- The main member between a robot arm's shoulder and elbow.
- Datum: the tube's axis and the shoulder-side flange's shoulder, z = 0. The elbow-side shoulder lies at z = 267.
- End flanges: each has a spigot 82.94 mm in diameter and 30 mm long, to be bonded in.
- Plastic collars close round an 88 mm outside at both ends. Their M3 screws run into the flanges at z = 21 and 246, parallel to one cross axis, 12 mm to either side of it, from both sides.
- Bending: 120 N m with the arm stretched out, 207 N m at the drive's peak.
- The tool is up to 0.6 m beyond the elbow end, so stiffness counts.
- Wires and their plugs lie inside.
- Humid greenhouse, 0 to 45 °C; visible part.
- 300 a year.

Stiffness sets the wall. With 88 mm outside and 5 mm of wall, 120 N m turns the far end by 120,000 × 267 / (69,000 × 1,127,000) = 0.0004 rad, or 0.25 mm at the tool. Half the wall would nearly double that.

Strength is no problem. Each end is bored to 83 mm, 31 mm deep, for its flange, which leaves 2.5 mm of wall. With the screw holes taken off, 207 N m gives about 16 MPa there. The bond, 30 mm long, is sheared at some 1.3 MPa. The extra 1 mm of depth lets the shoulder close on the tube's end.

Drawn 6061 tube arrives at the right diameter, so only the ends are faced and bored. Eight 3.4 mm holes let the collar screws through to their threads in the flanges. Paint protects the outside.

CAD program (CadQuery, mm):

```python
"""Upper tube."""

import cadquery as cq

UPPER_ARM = 408
CLEAR = {3: 3.4}
PORT, RECESS = 68.5, 6
PORT_FACE = PORT - RECESS
UPPER_D, UPPER_WALL = 88, 5
TUBE_FLANGE_T = 8
TUBE_SPIGOT = 30
TUBE_SEAT_D = 83
UPPER_LEN = UPPER_ARM - 2 * (PORT_FACE + TUBE_FLANGE_T)
COLLAR_SCREW_X, COLLAR_SCREW_Z = 12, 23

# the tube, with a seat for a spigot in each end
tube = (
    cq.Workplane("XY")
    .circle(UPPER_D / 2)
    .circle(UPPER_D / 2 - UPPER_WALL)
    .extrude(UPPER_LEN)
    .faces("<Z").workplane().hole(TUBE_SEAT_D, TUBE_SPIGOT + 1)
    .faces(">Z").workplane().hole(TUBE_SEAT_D, TUBE_SPIGOT + 1)
    .faces("<Z or >Z").edges(cq.selectors.RadiusNthSelector(0)).chamfer(0.4)
)

# four collar screws at each end, in line through both walls
near = RECESS - TUBE_FLANGE_T
screw_z = near + COLLAR_SCREW_Z
collar_holes = (
    cq.Workplane("XZ")
    .pushPoints([(x, z) for z in (screw_z, UPPER_LEN - screw_z) for x in (-COLLAR_SCREW_X, COLLAR_SCREW_X)])
    .circle(CLEAR[3] / 2)
    .extrude(UPPER_D, both=True)
)

result = tube.cut(collar_holes)
```
